One gear in a walking toy drives two legs, one on each face, half a turn apart.

Datum: gear axis and middle plane.

1. Driven by a pinion 16 mm away: 12 teeth, module 0.8, profile shift +0.25. Ratio 28:12.
2. It runs between two plates with inner faces at ±2.8 mm and outer rims at ±4.8 mm. Each plate can have a round opening of 18.8 mm on the axis.
3. The legs' rods turn on push-in pins at 6 mm throw. A pin's split shank is 3.5 mm across and ends 9.85 mm below the near face, and its barbs spread to 4.25 mm. Its 4.5 mm journal sinks 1.05 mm into the near face.
4. Any pin place accepts a pin from either face. Add a second pair of places at 5 mm throw.
5. With the gear centred, hold the rods 0.2 mm off the plates' rims.
6. Jam load: 17 N on one pin, square to the throw.
7. About 38 rpm, dry. A child sets its timing by eye, from pointers on two opposite teeth of the pinion.
8. 400,000 a year.

Pins on both faces rule out an ordinary axle, since rods and pins would sweep through it. The gear runs instead on a wide ring on each face. The ring has to surround pin bosses of 6.6 mm at 6 mm throw: 2 × (6 + 3.3) = 18.6 mm, which also gives 0.2 mm of clearance in the plates.

The rings end at ±5.0 mm, so their faces hold the rods 0.2 mm off the rims when the gear is centred. The 28 teeth stand out beyond the rings and keep the gear between the plates, with 0.4 mm of end play.

Four holes of 3.65 mm go right through. Both ends have a counterbore of 4.65 mm, 1.05 mm deep: one end seats the journal and the other lets the barbs spread, from either side.

It is moulded in ABS, parted in the web. The inside is cored to a 1.8 mm web and 1.4 mm rings, to keep the wall even. A 1 mm bar between the 6 mm holes is left standing as the timing mark, with a tooth gap at each end.

The part in CadQuery (millimetres):

```python
"""Crank gear."""

import math
import cadquery as cq

PLAY = 0.2  # running clearance across a pivot, and a link's whole end play on it
END_PLAY = 0.4  # of a gear between two mouldings
SLIP = 0.15  # clearance of a fit that only locates
DRAFT = 1
SEAT_L = 5.6  # length of a seat that has no draft
THROW = 6
PLATE_IN = 2.8  # inner face of a plate
PLATE_FACE = 4.8  # top of the plate's rims
WEB = 1.8
LINK_SEAT = PLATE_FACE + PLAY  # the gear's end faces keep the rods off the plates' rims
CRANK_SHANK = 3.5
RECESS, RECESS_STEP = 1.05, 1.15  # the counterbore in which the barbs spread: its depth, and how much wider than the shank
SIDE_M = 0.8
CRANK_Z = 28
SIDE_SHIFT = 0.25  # profile shift, which keeps the pinion from undercut
SIDE_FACE = 2 * PLATE_IN - END_PLAY
JOURNAL_D, JOURNAL_WALL = 18.6, 1.4
SMALL_THROW = 5  # spare pair of pin holes
PIN_BOSS = 6.6
TIMING_BAR = 1
PRESSURE = 20
BACKLASH = 0.2  # of a pair, in modules


def post(at, d, start, end, draft=DRAFT):
    """A round boss or core pin along z, d across at start and drafted toward end."""
    height = abs(end - start)
    tip = d / 2 - height * math.tan(math.radians(draft))
    pin = cq.Solid.makeCone(d / 2, tip, height, cq.Vector(*at, start), cq.Vector(0, 0, end - start))
    return cq.Workplane(obj=pin)


def shank_hole(at, d, end):
    """The hole of a split shank: a straight seat round the middle, and the barbs' recess at either end."""
    hole = cq.Workplane("XY", origin=(*at, 0)).circle((d + SLIP) / 2).extrude(SEAT_L / 2, both=True)
    for out in (1, -1):
        hole = hole.union(post(at, d + SLIP, out * SEAT_L / 2, out * end, -0.6 * DRAFT))
        hole = hole.union(post(at, d + RECESS_STEP, out * (end - RECESS), out * end, -DRAFT))
    return hole


def toothed(module, teeth, start, end, shift=0):
    """Involute teeth with their share of the backlash; one tooth points along +x."""
    pitch = module * teeth / 2
    base = pitch * math.cos(math.radians(PRESSURE))
    tip, root = pitch + module * (1 + shift), pitch - module * (1.25 - shift)
    low = max(base, root)

    def involute(r):
        pressure = math.acos(base / r)
        return math.tan(pressure) - pressure

    def flank(r):
        thickness = module * (math.pi / 2 + 2 * shift * math.tan(math.radians(PRESSURE)) - BACKLASH / 2)
        return math.degrees(thickness / (2 * pitch) + involute(pitch) - involute(max(r, low)))

    def at(r, degrees):
        return r * math.cos(math.radians(degrees)), r * math.sin(math.radians(degrees))

    step = 360 / teeth
    wheel = cq.Workplane("XY", origin=(0, 0, start)).moveTo(*at(root, -flank(root)))
    for k in range(teeth):
        mid = k * step
        wheel = (
            wheel.threePointArc(at(pitch, mid - flank(pitch)), at(tip, mid - flank(tip)))
            .threePointArc(at(tip, mid), at(tip, mid + flank(tip)))
            .threePointArc(at(pitch, mid + flank(pitch)), at(root, mid + flank(root)))
            .threePointArc(at(root, mid + step / 2), at(root, mid + step - flank(root)))
        )
    return wheel.close().extrude(end - start)


CRANK_HOLES = [(THROW, 0), (-THROW, 0), (0, SMALL_THROW), (0, -SMALL_THROW)]  # each latches a pin from either face


def journal(d, side, end):
    """The part of a side gear that runs in a plate."""
    ring = post((0, 0), d, side * SIDE_FACE / 2, side * end, 1.5 * DRAFT)
    return ring.faces(">Z" if side > 0 else "<Z").edges().chamfer(PLAY)


def coring(side):
    """Cored out round the pin bosses and the timing bar."""
    core = post((0, 0), JOURNAL_D - 2 * JOURNAL_WALL, side * LINK_SEAT, side * WEB / 2)
    for at in CRANK_HOLES:
        core = core.cut(post(at, PIN_BOSS, 0, side * LINK_SEAT))
    spread = 2 * PLATE_FACE * math.tan(math.radians(DRAFT))
    bar = (
        cq.Workplane("XY", origin=(0, 0, side * PLATE_FACE))
        .rect(2 * THROW, TIMING_BAR)
        .workplane(offset=-side * PLATE_FACE)
        .rect(2 * THROW + spread, TIMING_BAR + spread)
        .loft()
    )
    return core.cut(bar)


gear = toothed(SIDE_M, CRANK_Z, -SIDE_FACE / 2, SIDE_FACE / 2, -SIDE_SHIFT)
gear = gear.rotate((0, 0, 0), (0, 0, 1), 180 / CRANK_Z)
for side in (1, -1):
    gear = gear.union(journal(JOURNAL_D, side, LINK_SEAT)).cut(coring(side))
for at in CRANK_HOLES:
    gear = gear.cut(shank_hole(at, CRANK_SHANK, LINK_SEAT))

result = gear
```
